The body of a drone-borne resin printer hangs on one housing, which holds the pump and carries the rest. Ten a year, used indoors.

Datum: centre of the front face; x right, y back, z up, in mm.
- Drone at x = 43: four M5 screws on a 30 square round a 20 spigot, 2 long, centred on y 25.5, z 0. Moment 2.5 N m.
- Reservoir bracket, a fork, at x = -43: 3.2 holes at y 9 and 35, z ±22.7, in feet that leave z -18 to 18 open. Moment 1.5 N m.
- Controller in front: 3.2 holes at x -27.8 and 24.8, z -22.3 and 20.3; parts 2 high underneath.
- Pump inside, fitted from behind, reaching y 50. Feet at y 29, 3.2 holes at x -28.5 and 20.5, z -12.5. Its 5 mm hoses leave downward at x -15 and 7, y 39, and must lift out backward.
- Control switch through the top at x -3.5, y 18: diameter 14, flats at y 12 and 24.
- A 9.5 cable bundle at x 26, y -29, z -40 needs its pull taken.
- A 4.3 supply lead over the top at x 41, y 8 needs the same.
- Back cover at y 51, 2.5 thick: 3.2 holes at x ±37.5, z ±23.
- Two 1.6 motor wires pass the floor at x 31, y 30, in a grommet with a 6 neck. Two 1.6 switch wires pass the front at x 20, z 8.

Everything mounts on a different face, so the part is a box open at the back. The pump goes in there, and loose powder falls out there. At ten a year, PA12 powder printing makes the box and all its bosses in one piece.

Walls are 2.5 mm, but the drone's end is 5 mm. Its moment puts 2.5 / 0.03 = 83 N on two screws, so brass M5 inserts sit in 11 mm bosses. The spigot's recess is 2.5 mm deep and leaves 2.5 mm of wall.

The other screwed joints carry less and use 2.9 mm tapping screws in 2.3 mm pilots. The controller's bosses stand 3 mm proud to clear the parts under it. Two 8 mm notches run out to the back edge, so the hoses lift out without being unthreaded. A post below the front carries a saddle for a cable tie, which takes the bundle's pull. A tie through two slots in the top holds the supply lead. Looped about x 41 it would stand 2.9 mm proud of the drone's end, and the drone's flange would not seat. So it sits at x 35 and draws the flexible lead 6 mm inward. Its loop reaches x 39.9, 3.1 mm short of the drone's end.

CAD program (CadQuery, mm):

```python
"""Carrier."""

import cadquery as cq

PLAY, LEAD_IN = 0.15, 0.3  # room a side between printed faces, and the chamfer at the mouth of a seat
CARRIER_L, CARRIER_H, CARRIER_D, WALL = 86, 57, 51, 2.5  # hollow, with a cover at the back
STRIP_T, STRIP_L, STRIP_H = 0.6, 5, 12  # raised corner strips
COVER_SCREWS = [(x, z) for x in (-37.5, 37.5) for z in (-23, 23)]
TAPPER_L = 13
PILOT_D = 2.3
BOSS_D = 7
HOSE_PORT_D, WIRE_PORT = 8, (31, 30)  # two notches and a hole in the lower wall
SWITCH_PORT, SWITCH_PORT_L, SWITCH_PORT_W = (20, 8), 12, 4.5  # the off switch's two wires go in behind the board
HOST_WALL, HOST_PITCH, HOST_PILOT, HOST_PILOT_H = 5, 30, 20, 2.5  # the right end bolts to the host: four M5 inserts round a pilot recess
INSERT_D = 6
INSERT_L = 7
INSERT_BOSS = 11
INSERT_ROOM = 1.5
GROMMET_NECK = 6
ANCHOR_AT, ANCHOR_D = (35, 8), 8  # a tie through the top takes the pull of the supply lead, and stays inside the host's face
TRUNK_ANCHOR = (
    cq.Location((26, -29, -40))
    * cq.Location((0, 0, 0), (1, 0, 0), -12)
    * cq.Location((0, 0, 0), (0, 1, 0), -10)
    * cq.Location((0, 0, 0), (0, 0, 1), -15)
)
POST_FOOT = 14  # a post behind the harness takes its pull
SADDLE_W, SADDLE_H, SADDLE_T, SADDLE_BRIDGE = 5, 7, 5, 2  # a tie goes round the harness and through the saddle
TANK_Y = 22
NECK_H = 55
NECK_BAR = 9.5
FORK_FOOT = 5
FORK_SCREWS = [(TANK_Y + y, z) for y in (-13, 13) for z in (-22.7, 22.7)]  # with the tank off, a straight driver reaches them
PUMP_X, PUMP_Y, PUMP_Z = -4, 29, 2.5
HOSE_R, HOSE_LEVEL = 11, 10  # radius and height of the hose's middle line
PUMP_FEET, PUMP_FOOT_T = [(-24.5, -15), (24.5, -15)], 5
BOARD_T = 1.6
BOARD_X = -1.5
BOARD_Z = -1
STANDOFF = 3
BOARD_HOLES = [(x, y) for x in (-26.3, 26.3) for y in (-21.3, 21.3)]
POT_AT = (-3.5, 18)
POT_SWITCH_D = 14
POT_SWITCH_FLAT = 12
LEAD_D = 4.3
TIE_W, TIE_T, TRUNK_D = 3.4, 0.9, 9.5


def point(place, x=0, y=0, z=0):
    return (place * cq.Location((x, y, z))).toTuple()[0]


def pilot_depth(clamped):
    """A tapping screw's hole ends a millimetre beyond its tip."""
    return TAPPER_L - clamped + 1


def tie_saddle():
    """A block behind a harness that runs along z; a tie passes through its tunnel."""
    tunnel = (
        cq.Workplane("XY", origin=(0, SADDLE_BRIDGE / 2, 0))
        .circle((TRUNK_D + SADDLE_BRIDGE) / 2 + TIE_T + 0.5)
        .circle((TRUNK_D + SADDLE_BRIDGE) / 2)
        .extrude(TIE_W / 2 + 2 * PLAY, both=True)
    )
    return (
        cq.Workplane("XY", origin=(0, TRUNK_D / 2, 0))
        .box(SADDLE_W, SADDLE_T, SADDLE_H, centered=(True, False, True))
        .cut(tunnel)
    )


def pot_switch_section(play):
    return (
        cq.Sketch()
        .circle(POT_SWITCH_D / 2 + play)
        .rect(2 * POT_SWITCH_D, POT_SWITCH_FLAT + 2 * play, mode="i")
    )


half_l, half_h = CARRIER_L / 2, CARRIER_H / 2
board_posts = [(BOARD_X + x, BOARD_Z + z) for x, z in BOARD_HOLES]
pump_posts = [(PUMP_X + x, PUMP_Z + z) for x, z in PUMP_FEET]

carrier = cq.Workplane("XY").box(CARRIER_L, CARRIER_D, CARRIER_H, centered=(True, False, True))
carrier = carrier.cut(
    cq.Workplane("XY", origin=((WALL - HOST_WALL) / 2, WALL, 0))
    .box(CARRIER_L - WALL - HOST_WALL, CARRIER_D, CARRIER_H - 2 * WALL, centered=(True, False, True))
)

host_face = cq.Workplane("YZ", origin=(half_l, CARRIER_D / 2, 0))
host_holes = host_face.rarray(HOST_PITCH, HOST_PITCH, 2, 2)
carrier = (
    carrier
    .union(host_holes.circle(INSERT_BOSS / 2).extrude(-(INSERT_L + 2 * INSERT_ROOM)))
    .cut(host_holes.circle(INSERT_D / 2).extrude(-(INSERT_L + INSERT_ROOM)))
    .cut(host_face.circle(HOST_PILOT / 2 + PLAY).extrude(-HOST_PILOT_H))
)
carrier = (
    carrier.faces(">X").edges("%CIRCLE")
    .edges(cq.selectors.RadiusNthSelector(-1))
    .chamfer(2 * LEAD_IN)
)

carrier = carrier.union(
    cq.Workplane("XZ")
    .rarray(CARRIER_L - STRIP_L, CARRIER_H - STRIP_H, 2, 2)
    .rect(STRIP_L, STRIP_H)
    .extrude(STRIP_T)
)
carrier = carrier.union(
    cq.Workplane("XY", origin=(-half_l, TANK_Y, 0))
    .box(2 * STRIP_T, STRIP_L, NECK_H - 2 * NECK_BAR - 2)
)

# Bosses for the board, the pump, the fork and the back cover
for posts, y0, y1 in (
    (board_posts, -STANDOFF, TAPPER_L - STANDOFF + 1),
    (pump_posts, WALL, PUMP_Y),
    (COVER_SCREWS, CARRIER_D - TAPPER_L, CARRIER_D),
):
    carrier = carrier.union(
        cq.Workplane("XZ", origin=(0, y0, 0)).pushPoints(posts).circle(BOSS_D / 2).extrude(y0 - y1)
    )
carrier = carrier.union(
    cq.Workplane("XZ", origin=(0, CARRIER_D, 0))
    .rarray(CARRIER_L - 2 * WALL, CARRIER_H - 2 * WALL, 2, 2)
    .rect(2 * WALL, 2 * WALL)
    .extrude(TAPPER_L)
)
fork_screws = cq.Workplane("YZ", origin=(-half_l, 0, 0)).pushPoints(FORK_SCREWS)
carrier = carrier.union(fork_screws.circle(BOSS_D / 2 + 0.2).extrude(pilot_depth(FORK_FOOT) + 1.5))

for posts, y, depth in (
    (board_posts, -STANDOFF, pilot_depth(BOARD_T)),
    (pump_posts, PUMP_Y, -pilot_depth(PUMP_FOOT_T)),
    (COVER_SCREWS, CARRIER_D, -pilot_depth(WALL)),
):
    carrier = carrier.cut(
        cq.Workplane("XZ", origin=(0, y, 0)).pushPoints(posts).circle(PILOT_D / 2).extrude(-depth)
    )
carrier = carrier.cut(fork_screws.circle(PILOT_D / 2).extrude(pilot_depth(FORK_FOOT)))

lower_wall = cq.Workplane("XY", origin=(0, 0, -half_h))
carrier = carrier.cut(
    lower_wall
    .pushPoints([(PUMP_X + x, CARRIER_D) for x in (-HOSE_R, HOSE_R)])
    .slot2D(2 * (CARRIER_D - PUMP_Y - HOSE_LEVEL) + HOSE_PORT_D, HOSE_PORT_D, 90)
    .extrude(WALL)
)
carrier = carrier.cut(lower_wall.pushPoints([WIRE_PORT]).circle(GROMMET_NECK / 2).extrude(WALL))

carrier = carrier.cut(
    cq.Workplane("XZ", origin=(ANCHOR_AT[0], ANCHOR_AT[1], half_h + LEAD_D - ANCHOR_D / 2))
    .circle(ANCHOR_D / 2 + 2 * TIE_T)
    .circle(ANCHOR_D / 2)
    .extrude(TIE_W / 2 + 2 * PLAY, both=True)
)
carrier = carrier.cut(
    cq.Workplane("XY", origin=(POT_AT[0], POT_AT[1], half_h))
    .placeSketch(pot_switch_section(PLAY))
    .extrude(-WALL)
)
carrier = carrier.cut(
    cq.Workplane("XZ")
    .pushPoints([SWITCH_PORT])
    .slot2D(SWITCH_PORT_L, SWITCH_PORT_W)
    .extrude(-WALL)
)

# The post for the harness
top, low = (
    point(TRUNK_ANCHOR, 0, TRUNK_D / 2 + SADDLE_T - 0.8, z)
    for z in (SADDLE_H / 2 - 0.5, 0.5 - SADDLE_H / 2)
)
carrier = carrier.union(
    cq.Workplane("YZ", origin=((top[0] + low[0]) / 2, 0, 0))
    .polyline([(0, -half_h), (top[1], top[2]), (low[1], low[2]), (POST_FOOT, -half_h)])
    .close()
    .extrude(SADDLE_W / 2, both=True)
)
carrier = carrier.union(cq.Workplane(obj=tie_saddle().val().moved(TRUNK_ANCHOR)))

result = carrier
```
